Six arms plug into the hub of a spraying drone, and each needs a support at the hub's edge that grips it and can let it go again. The arm is an eight-sided tube, 32 mm over flats with 5 mm corner radii, rising outward at 1.5°. The support stands between two plates 42 mm apart, centred 4 mm inside their edge. There the tube's axis is 20.6 mm above the lower plate. Both plates have 4.3 mm holes 21.5 mm either side of the arm. A trim collar fixes to the outer face with four M3 screws on a 21 mm radius round the arm, at 45°. A second support sits 58 mm further in. At peak thrust the tube pushes this one up with 1.26 kN. It works in damp, corrosive mist; 6,000 are needed a year.

The support has to be a block and a clamp at once. I mill it from 6061-T6 flat bar, 8 mm thick, 52 mm wide and 42 mm high, so its outer face is flush with the plates' edge.

The bore follows the tube's eight sides with 0.15 mm of play, which also stops the arm from turning. It is cut at the arm's 1.5°, and a 0.7 mm lead-in on the outer side guides the tube.

A 2 mm slit runs from the bore to one side. The M4 holes are clear above the bore's middle and threaded below it, so the upper plate's screws also close the slit. No separate clamp screw is needed. Short screws from below use the same threads.

The upward 1.26 kN presses the 5.3 mm bridge over the bore against the upper plate, which backs it. The collar's M3 threads lie beside the bore's slanting flats, with 2.7 mm of metal between at the lead-in.

The model, in FreeCAD:

```python
"""Outer clamp."""

import math
import FreeCAD as App
import Part
from FreeCAD import Vector


def sin(angle):
    return math.sin(math.radians(angle))


def cos(angle):
    return math.cos(math.radians(angle))


def tan(angle):
    return math.tan(math.radians(angle))


def circle_of(radius, count, first=0):
    """Points evenly spaced on a circle."""
    return [(radius * cos(first + 360 * k / count), radius * sin(first + 360 * k / count)) for k in range(count)]


AXIS_Z, DIHEDRAL = 427, 1.5  # the arms' axes meet at this height and rise outward
CLEAR = {2: 2.4, 2.5: 2.9, 3: 3.4, 4: 4.5, 5: 5.5, 6: 6.6}
FLOOR_Z = 410
ROOF_Z = 452
HUB_H = ROOF_Z - FLOOR_Z
HUB_FACE = 142
CLAMP_T, CLAMP_W, CLAMP_SLIT, CLAMP_SCREW_Y = 8, 52, 2, 21.5
CLAMP_R = (80, HUB_FACE - CLAMP_T / 2)
CLAMP_CHAMFER = 0.7
COLLAR_SCREWS = circle_of(21, 4, 45)
INNER_FLATS = 32
INNER_CORNER = 5
TUBE_PLAY = 0.15
X, Y, Z = Vector(1, 0, 0), Vector(0, 1, 0), Vector(0, 0, 1)


def regular(sides, flats, corner, z=0):
    """A regular polygon with a flat toward +x and round corners."""
    half = 180 / sides
    arcs = []
    for k, (x, y) in enumerate(circle_of((flats / 2 - corner) / cos(half), sides, half)):
        middle = half + 360 * k / sides
        arcs.append([Vector(x + corner * cos(a), y + corner * sin(a), z) for a in (middle - half, middle, middle + half)])
    edges = []
    for arc, following in zip(arcs, arcs[1:] + arcs[:1]):
        edges.append(Part.Arc(*arc).toShape())
        edges.append(Part.LineSegment(arc[-1], following[0]).toShape())
    return Part.Wire(edges)


def rod(d, start, way, length):
    return Part.makeCylinder(d / 2, length, Vector(*start), way)


def axis_z(radius):
    """The height of an arm's axis."""
    return AXIS_Z + radius * tan(DIHEDRAL)


def root_clamp(radius):
    """A slit block that stands between the plates; its bore rises with the arm."""
    bore_z = axis_z(radius) - FLOOR_Z
    across = App.Placement(
        Vector(0, 0, bore_z),
        App.Rotation(Y, Vector(-sin(DIHEDRAL), 0, cos(DIHEDRAL)), Vector(cos(DIHEDRAL), 0, sin(DIHEDRAL)), "ZXY"),
    ).toMatrix()
    clamp = Part.makeBox(CLAMP_T, CLAMP_W, HUB_H, Vector(-CLAMP_T / 2, -CLAMP_W / 2, 0))

    bore = Part.Face(regular(8, INNER_FLATS + TUBE_PLAY, INNER_CORNER, -CLAMP_T)).extrude(Z * (2 * CLAMP_T))
    slit = Part.makeBox(CLAMP_W, CLAMP_SLIT, 2 * CLAMP_T, Vector(0, -CLAMP_SLIT / 2, -CLAMP_T))
    flare = Part.makeLoft([
        regular(8, INNER_FLATS + TUBE_PLAY + 2 * grow, INNER_CORNER + grow, CLAMP_T / 2 - CLAMP_CHAMFER + grow)
        for grow in (-1, 2)
    ], True, True)
    for tool in (bore, slit, flare):
        clamp = clamp.cut(tool.transformed(across))

    for y in (-CLAMP_SCREW_Y, CLAMP_SCREW_Y):
        clamp = clamp.cut(rod(4, (0, y, 0), Z, HUB_H))
        clamp = clamp.cut(rod(CLEAR[4], (0, y, bore_z), Z, HUB_H))
    return clamp


clamp = root_clamp(CLAMP_R[1])
for y, z in COLLAR_SCREWS:
    clamp = clamp.cut(rod(3, (CLAMP_T / 2, y, axis_z(HUB_FACE) - FLOOR_Z + z), -X, CLAMP_T))

result = clamp.removeSplitter()
Part.show(result)
```
